- Closes the filler neck of a drone's 20 litre spray tank; opened by hand, often in gloves.
- Datum: the neck's top face and axis.
- Neck: 104 mm outside, 98 mm inside. Two round lugs opposite each other, 7 mm radius, centred 9 mm down, reach 56.5 mm from the axis.
- A strainer basket hangs in the neck, 96 mm inside; its rim stands 0.3 mm above the neck.
- Sealing ring: foam, 93 x 106 x 4 mm, to be squeezed to 2.9 mm.
- An umbrella valve, 28 mm across with a 4 mm stem, sits on the axis under the top. It must let in 12 litres of air a minute.
- An M6 vent sits 28 mm off the axis.
- Farm chemicals, sun, vibration.
- 20,000 a year.

Since the neck has lugs, the cap gets a bayonet: two ledges that pass under them. Each ledge has a ramp that draws the cap down, a 0.6 mm hump that clicks, and a stop. Ledges inside a skirt would normally need a collapsing core. Two windows above them let the mould's steel reach through, so it opens straight.

Polypropylene resists the chemicals and flexes enough to pass the hump. It must be a black, UV-stabilised grade, as plain polypropylene turns brittle in the sun. The skirt is 122 mm across with 2.5 mm walls, and twelve ribs give wet gloves a grip. A 94.6 mm collar inside holds the foam ring and runs in the basket with 0.7 mm of play.

Six 4 mm holes above the valve's flap pass the air: 0.2 litres a second through 75 mm² is 2.7 m/s, so little vacuum builds up in the tank.

CAD program (build123d, mm):

```python
"""Tank cap."""

from math import acos, cos, radians, sin, sqrt, tan
from build123d import *

CUT = Mode.SUBTRACT
ASIDE = Mode.PRIVATE
HERE = Location()
SIDE_VIEW = Location(Plane.XZ)  # sketch x, z; height toward -y
DRAFT = 1
SHUT_OFF = 3.5
NECK_D = 104
LUG_R = 7
LUG_SUNK = 2.5
LUG_Z = -9
CAP_D = 122
CAP_H = 19
CAP_WALL = 2.5
CAP_GRIPS = 12
GASKET_GAP = 2.9
CAP_PLUG = 94.6
LEDGE_ARC, RAMP_AT, RAMP_SLOPE, HUMP_X, HUMP_H = (25, 101), 45, 7.5, 5, 0.6  # the bayonet
AIR_HOLES, AIR_HOLE_R, AIR_HOLE_D, CAP_VENT_X = 6, 8, 4, -28  # 12 litres of air a minute pass at under 3 m/s


def box(x0, x1, y0, y1, r=0):
    return [(x0, y0, r), (x1, y0, r), (x1, y1, r), (x0, y1, r)]


def around(radius, count, start=0):
    return [(radius * cos(a), radius * sin(a)) for a in (radians(start + 360 * k / count) for k in range(count))]


def trace(corners, closed=True):
    """Lines through corners (x, y, radius), with an arc at each corner that has a radius."""
    spots, runs = [Vector(c[0], c[1]) for c in corners], []
    for k, (p, corner) in enumerate(zip(spots, corners)):
        r = corner[2] if len(corner) > 2 and (closed or 0 < k < len(spots) - 1) else 0
        if r:
            a, b = (spots[k - 1] - p).normalized(), (spots[(k + 1) % len(spots)] - p).normalized()
            half = acos(a.dot(b)) / 2
            runs.append([p + a * (r / tan(half)), p + (a + b).normalized() * (r / sin(half) - r), p + b * (r / tan(half))])
        else:
            runs.append([p])
    edges = []
    for run, following in zip(runs, runs[1:] + runs[:closed]):
        edges += [Edge.make_three_point_arc(*run)] if len(run) == 3 else []
        edges += [Edge.make_line(run[-1], following[0])] if (run[-1] - following[0]).length > 1e-6 else []
    return Wire(edges)


def sketch(corners, z=0, at=HERE):
    return at * Pos(0, 0, z) * Face(trace(corners))


def inset(corners, by):
    """The outline with its edges moved inward, all by one distance or each by its own."""
    spots = [Vector(c[0], c[1]) for c in corners]
    pairs = list(zip(spots, spots[1:] + spots[:1]))
    hand = 1 if sum(a.cross(b).Z for a, b in pairs) > 0 else -1
    inward = [Vector(a.Y - b.Y, b.X - a.X).normalized() * hand for a, b in pairs]
    by, moved = by if isinstance(by, list) else [by] * len(spots), []
    for k, (x, y, *r) in enumerate(corners):
        a, b = inward[k - 1], inward[k]
        turn = a.cross(b).Z
        radius = max(r[0] - by[k] * (1 if turn * hand > 0 else -1), 0.3) if r and r[0] else 0
        moved.append((x + (by[k - 1] * b.Y - by[k] * a.Y) / turn, y + (by[k] * a.X - by[k - 1] * b.X) / turn, radius))
    return moved


def stack(levels, at=HERE, mode=Mode.ADD):
    """A loft through (height, outline) sections."""
    return loft([sketch(outline, z, at) for z, outline in levels], ruled=True, mode=mode)


def pad(outline, z0, z1, draft=0, at=HERE, mode=Mode.ADD, edge=0):
    """An extrusion that narrows from z0 toward z1 by its draft; edge rounds the far end."""
    if draft:
        solid = stack([(z0, outline), (z1, inset(outline, abs(z1 - z0) * tan(radians(draft))))], mode=ASIDE).solid()
    else:
        solid = extrude(sketch(outline, z0), z1 - z0, dir=(0, 0, 1), mode=ASIDE).solid()
    if edge:
        solid = solid.fillet(edge, solid.edges().group_by(Axis.Z)[-(z1 > z0)])
    return feature(at * solid, mode)


def spin(profile, at=HERE, mode=Mode.ADD):
    """A revolve of (radius, height) corners about z."""
    return feature(at * revolve(sketch(profile, at=SIDE_VIEW), Axis.Z, mode=ASIDE).solid(), mode)


def sector(profile, start, end, mode=Mode.ADD):
    """A revolve between two angles."""
    return feature(Rot(0, 0, start) * revolve(sketch(profile, at=SIDE_VIEW), Axis.Z, end - start, mode=ASIDE).solid(), mode)


def posts(spots, d, z0, z1, draft=0, at=HERE, mode=Mode.ADD, edge=0):
    """Round bosses or cored holes, d across at z0; edge rounds that end."""
    one = spin([(0, z0), (d / 2, z0, edge), (d / 2 - abs(z1 - z0) * tan(radians(draft)), z1), (0, z1)], mode=ASIDE)
    return feature([at * Pos(x, y) * one for x, y, *_ in spots], mode)


def feature(shape, mode):
    if mode != ASIDE:
        add(shape, mode=mode)
    return shape


def cap_windows(mode=CUT):
    """Above each ledge, for the steel that forms it; the inner side and both ends lean, as that steel shuts off there."""
    r, top = CAP_D / 2 - CAP_WALL, GASKET_GAP + CAP_WALL + 1
    slot = [(LEDGE_R - 0.1, -CAP_H), (r + 0.1, -CAP_H), (r + 0.4, top), (LEDGE_R - 0.1 - (top + CAP_H) * tan(radians(SHUT_OFF)), top)]
    window = sector(slot, LEDGE_ARC[0] - 5, LEDGE_ARC[1] + 5, ASIDE)
    for end, s in zip(LEDGE_ARC, (-1, 1)):
        window = window.split(Plane(Pos(0, 0, -CAP_H) * Rot(0, 0, end + s) * Rot(-s * (90 + SHUT_OFF), 0, 0)), Keep.BOTTOM)
    return [feature(turn * window, mode) for turn in (HERE, Rot(0, 0, 180))]


LEDGE_R = NECK_D / 2 + 1
LEDGE_Z = LUG_Z - sqrt(LUG_R ** 2 - (LUG_SUNK + 1) ** 2)

top, r = GASKET_GAP + CAP_WALL, CAP_D / 2
with BuildPart() as p:
    spin([(0, top), (r - 0.6, top, 4), (r, -CAP_H), (r - CAP_WALL, -CAP_H), (r - CAP_WALL - 0.5, GASKET_GAP, 1.5), (0, GASKET_GAP)])
    grip = pad(box(r - 1.6, r + 2.5, -1.5, 1.5, 0.8), -CAP_H, 0, DRAFT, mode=ASIDE)
    with PolarLocations(0, CAP_GRIPS):
        add(grip)
    plug = CAP_PLUG / 2
    spin([(plug, GASKET_GAP), (plug - 0.05, -2), (plug - 0.8, -6), (plug - 1.8, -6), (plug - 2, GASKET_GAP)])  # holds the gasket and runs in the neck
    cap_windows()
    ledge = sector([(LEDGE_R - 0.05, -CAP_H), (r - 1, -CAP_H), (r - 1, LEDGE_Z), (LEDGE_R, LEDGE_Z)], *LEDGE_ARC, ASIDE)
    for turn in (HERE, Rot(0, 0, 180)):  # the lug climbs the ramp, clicks over the hump and meets the stop
        add(turn * ledge.split(Plane(Pos(0, 0, LEDGE_Z) * Rot(0, 0, RAMP_AT) * Rot(RAMP_SLOPE, 0, 0)), Keep.BOTTOM))
        pad([(HUMP_X - 2, LEDGE_Z), (HUMP_X, LEDGE_Z + HUMP_H), (HUMP_X + 4, LEDGE_Z)], -LEDGE_R, 2 - r, at=turn * SIDE_VIEW)
        pad(box(-9.5, LEDGE_Z - LUG_Z, LEDGE_R, r - 2, 0.2), LEDGE_Z, LUG_Z + 3, 0.55, turn)
    posts([(0, 0), *around(AIR_HOLE_R, AIR_HOLES)], AIR_HOLE_D, GASKET_GAP, top, mode=CUT)
    posts([(CAP_VENT_X, 0)], 6.3, GASKET_GAP, top, mode=CUT)

result = p.part
```
